Between the orbiting neck of a bench mixer and the plastic mount for its heads, a part is needed that takes the neck's M3 screws, so that they do not clamp plastic. From the axis, the neck has a face 26 mm across, an 11.94 mm boss and screws at (±7.5, ±7.5) mm; the mount, 44 mm square with 5.5 mm cut off its corners, takes 2.5 mm screws from below at (18.6, 8), (-8, 18.6), (-18.6, -8) and (8, -18.6) mm. A head's foot turns 0.5 mm above the part, a rubber boot whose bead it squeezes lies 0.3 mm below it, a collar 52.8 mm across surrounds its 1.75 mm throw, spills and ethanol reach it, a 100 N hand may lean 64 mm from the axis, and the yearly number is 3,000.

Screws that clamp plastic work loose as it creeps, so this is a metal plate: 3 mm aluminium, laser cut and anodised black against spills. It has the mount's own outline and so carries its rim all round, while clearing the collar by more than 2 mm as it circles.

The leaning hand presses one side of the rim down with about 100 x (64 + 18.6)/(22 + 18.6) = 203 N. That acts 9 mm outside the neck, so the plate sees 203 x 9/(44 x 3²/6) = 28 MPa, which 6061-T6 bears easily.

There is no room for screw heads on either side. The four neck holes are countersunk from above, under the turning foot, and the four mount holes from below, over the boot. With 3 mm of plate, 1.25 mm is left beneath the M3 countersinks. The middle hole centres the plate on the boss with 0.06 mm of play. A laser may stray by 0.1 mm, so this hole is cut undersize and reamed to 12 mm.

The part in OpenSCAD (millimetres):

```openscad
// Mount plate. Takes the neck's screws, so that they clamp metal only, and carries the mount's rim

$fn = 96;

NECK_HOLES = [for (x = [-7.5, 7.5], y = [-7.5, 7.5]) [x, y]];
BOSS_D = 12;
MOUNT = 44;
MOUNT_CHAMFER = 5.5;
MOUNT_FILLET = 2;
MOUNT_PLATE_T = 3;
MOUNT_HOLES = [[18.6, 8], [-8, 18.6], [-18.6, -8], [8, -18.6]];
eps = 0.01;

module mount_outline() {
    a = MOUNT / 2;
    b = a - MOUNT_CHAMFER;
    offset(r = MOUNT_FILLET)
        offset(delta = -MOUNT_FILLET)
            polygon([[a, -b], [a, b], [b, a], [-b, a],
                     [-a, b], [-a, -b], [-b, -a], [b, -a]]);
}

// 90 degree countersink, with its head at z = 0 and the hole down along -z
module countersunk_hole(r, head_r) {
    translate([0, 0, -MOUNT_PLATE_T - eps])
        cylinder(r = r, h = MOUNT_PLATE_T + 2 * eps);
    translate([0, 0, -head_r])
        cylinder(r1 = 0, r2 = head_r + eps, h = head_r + eps);
}

difference() {
    linear_extrude(MOUNT_PLATE_T)
        mount_outline();

    translate([0, 0, -eps])
        cylinder(d = BOSS_D, h = MOUNT_PLATE_T + 2 * eps);

    for (p = NECK_HOLES)
        translate([p.x, p.y, MOUNT_PLATE_T])
            countersunk_hole(1.7, 3.45);

    for (p = MOUNT_HOLES)
        translate([p.x, p.y, 0])
            rotate([180, 0, 0])
                countersunk_hole(1.35, 2.45);
}
```
